Two load rollers of a pallet truck sit one behind the other in a pocket of its leg. A pair of these parts, one each side of the rollers, joins their axles and rocks on a pin, so both rollers share the load on an uneven floor.

From the pin's axis:

- Pin 20 mm, running in a bought bush 22 mm outside and 8 mm long.
- Axles 20 mm, at 45 mm before and behind, 7.5 mm lower. They must slide out for service.
- Pocket ends at ±93 mm; floor 50 mm below; underside of the lowered fork 30 mm above.
- 12 mm of room sideways, but 8.5 mm at the pin, whose 25 mm shoulder guides the part. The axles' ends and circlips stand 3.1 mm out of it.
- It must rock at least 4° each way and touch neither fork nor floor.
- Each roller carries 445 kg, half of it on each part.

Yearly need: 480.

A flat lever with three holes is enough. It is laser-cut from 8 mm S355, and the holes are drilled and reamed in a jig, because their spacing decides whether both axles line up.

The plate is 182 mm long and 46 mm high, set 3 mm low about the pin: 20 mm above it and 26 below. At 5.3° its lower corner meets the pocket's end, which stops it. The upper corner has then risen to 28 mm, 2 mm under the fork. Centred on the pin, it would reach 31 mm and hit.

The section through the pin's hole bends under 2.2 kN x 45 mm, which gives about 46 MPa. The bush sees 4.4 kN / (20 x 8) = 27 MPa. The axle holes are 20.1 mm, so the axles slide. With 8 mm of plate in 12 mm of room, 4 mm stay free for the axles' ends and circlips. At the pin's shoulder 0.5 mm is left, so the plate can't be thicker.

The model, in build123d:

```python
"""Rocker. About its pin, at the plate's mid thickness: x runs along the leg, y along the pin, z up."""

from build123d import *

DOWN = (Align.CENTER, Align.CENTER, Align.MAX)
NEAR, FAR = SIDES = (-1, 1)
Y = Vector(0, 1, 0)


def facing(point, way, x=None):
    """A place whose z points along way: the seat of a screw head or of a fitting."""
    return Location(Plane(origin=point, z_dir=way, x_dir=x))


TANDEM = 90
LOAD_D = 85
ROCKER_T = 8
ROCKER_HALF = 91
ROCKER_H = 46
ROCKER_Z = 50
ROCKER_BUSH = 22


def at_y(y):
    """Sketches in x and z; it extrudes toward -y."""
    return Plane.XZ.offset(-y)


def profile(points, plane=Plane.XY):
    """A closed sketch through corners (u, v) or (u, v, radius)."""
    if sum(a[0] * b[1] - b[0] * a[1] for a, b in zip(points, [*points[1:], points[0]])) < 0:
        points = points[::-1]
    face = Face(Wire.make_polygon([p[:2] for p in points]))
    for u, v, radius in (p for p in points if len(p) == 3):
        face = face.fillet_2d(radius, [face.vertices().sort_by_distance((u, v, 0))[0]])
    return plane * face


def mirrored(half, about="v"):
    """A symmetric outline from one half: v, or u, changes its sign."""
    other = [(p[0], -p[1], *p[2:]) if about == "v" else (-p[0], p[1], *p[2:]) for p in half[::-1]]
    return half + [p for p in other if p not in half]


def holes(seats, d, depth, start=0):
    """Plain holes from start to depth below each seat."""
    with Locations(*[seat * Pos(0, 0, -start) for seat in seats]):
        Cylinder(d / 2, depth - start, align=DOWN, mode=Mode.SUBTRACT)


with BuildPart() as rocker:
    extrude(profile(mirrored([(ROCKER_HALF, -ROCKER_H / 2 - 3), (ROCKER_HALF, ROCKER_H / 2 - 3)], "u"), at_y(ROCKER_T / 2)), ROCKER_T)
    holes([facing((0, ROCKER_T, 0), Y)], ROCKER_BUSH, 2 * ROCKER_T)
    holes([facing((k * TANDEM / 2, ROCKER_T, LOAD_D / 2 - ROCKER_Z), Y) for k in SIDES], 20.1, 2 * ROCKER_T)

result = rocker.part
```
